A vertical water pipe on a roof, 114.3 mm across, carries a fire monitor and needs a horizontal beam to steady it from a wall. The pipe's centre is 846 mm from the wall, and a 6.35 mm wall plate is welded to the beam's end. An M10 U-bolt with legs 124.3 mm apart clamps the pipe against the beam's side. Side struts end in two plates that grip the beam front and back with two M10 bolts, 180 and 330 mm from the pipe's centre, 20 mm below and 25 mm above the beam's middle. The pipe pushes with up to 7.4 kN along the beam and about 3 kN across it. It stands outdoors, and 150 are needed a year.

The beam must offer the pipe a flat side, take bolts through it and resist bending sideways. A standard steel channel, 101.6 x 50.8 x 6.35 mm, does this with only sawing and drilling. Its flat web lies against the pipe, and the open side faces away, where the U-bolt's nuts can be reached.

Along the beam, 7,400 N on 1,210 mm² is 6 MPa, but the pipe's centre stands 72 mm beside the section's, which adds 7,400 x 72 / 8,090 = 66 MPa of bending. Across it, the lever from the pipe to the middle of the struts' plates is 255 mm, so 3,000 x 255 / 8,090 mm³ gives 95 MPa. Without the struts the lever would run to the wall, more than three times as far.

The length is 924.65 mm: 839.65 from the pipe's centre to the wall plate, and 85 beyond the centre, so that the outer U-bolt hole at 62.15 has metal round it. All four holes are 11 mm and go through the web only. Paint protects it.

The model, in build123d:

```python
"""Channel. x counts from the web's face on the pipe, y from the pipe's centre toward the wall, and z from the beam's middle downward."""

import math
from collections import namedtuple
from build123d import *

X, Y, Z = Vector(1, 0, 0), Vector(0, 1, 0), Vector(0, 0, 1)
CLEAR = {3: 3.4, 4: 4.5, 5: 5.5, 6: 6.6, 8: 9, 10: 11, 12: 13.5, 16: 18}
EASE = 0.5  # lead-in chamfers
THICK = 6.35
Holes = namedtuple("Holes", "points along d depth kind thread pitch head sink", defaults=("clear", 0, 0, 0, 0))


def clear(points, along, size, depth, head=0, sink=0):
    """Through holes for screws of that size, with a counterbore of diameter head."""
    return Holes(points, along, CLEAR[size], depth, head=head, sink=sink)


RISER_D = 114.3
WALL_Y = 846
CHANNEL = (101.6, 50.8, 6.35)
CHANNEL_END = -85
U_ROD = 10
U_R = RISER_D / 2 + U_ROD / 2
CLEAT_Y = 255
CLEAT_BOLTS = [(-75, -20), (75, 25)]
CHANNEL_HOLES = clear([Vector(0, y, -z) for y, z in [(-U_R, 0), (U_R, 0)] + [(CLEAT_Y + y, z) for y, z in CLEAT_BOLTS]], X, 10, CHANNEL[2])


def tap_drill(holes):
    return round(holes.d - holes.pitch + 0.001, 1) if holes.d > 2.5 else holes.d - holes.pitch


def hole_section(h):
    r, tip = h.d / 2, math.tan(math.radians(20))
    if h.kind == "seat":
        return [(r + EASE, 0), (r, EASE), (r, h.depth), (0, h.depth)]
    if h.kind == "seal":
        return [(h.head / 2, 0), (r, h.sink), (r, h.depth), (0, h.depth)]
    if h.kind == "tapped":
        core = tap_drill(h) / 2
        return [(r, 0), (r, h.thread), (core, h.thread), (core, h.depth), (0, h.depth + core * tip)]
    if h.kind == "reamed":
        return [(r, 0), (r, h.depth), (r - 0.1, h.depth), (r - 0.1, h.depth + 1), (0, h.depth + 1 + (r - 0.1) * tip)]
    if h.kind == "reamed flat":
        return [(r, 0), (r, h.depth - EASE), (r - 0.25, h.depth - EASE), (r - 0.25, h.depth), (0, h.depth)]
    mouth = [(h.head / 2, 0), (h.head / 2, h.sink), (r, h.sink)] if h.head else [(r, 0)]
    return mouth + [(r, h.depth), (0, h.depth)]


def bore(*sets):
    """Takes the holes out of the piece."""
    for h in sets:
        face = Face(Wire.make_polygon([(r, 0, z) for r, z in [(0, 0)] + hole_section(h)]))
        tool = Solid.revolve(face, 360, Axis.Z)
        add([tool.moved(Plane(p, z_dir=h.along).location) for p in h.points], mode=Mode.SUBTRACT)


height, width, wall = CHANNEL
with BuildPart() as channel:
    with BuildSketch(Plane((0, CHANNEL_END, 0), Z, Y)):
        Rectangle(height, width, align=(Align.CENTER, Align.MIN))
        with Locations((0, wall)):
            Rectangle(height - 2 * wall, width, align=(Align.CENTER, Align.MIN), mode=Mode.SUBTRACT)
    extrude(amount=WALL_Y - THICK - CHANNEL_END)
    bore(CHANNEL_HOLES)

result = channel.part
```
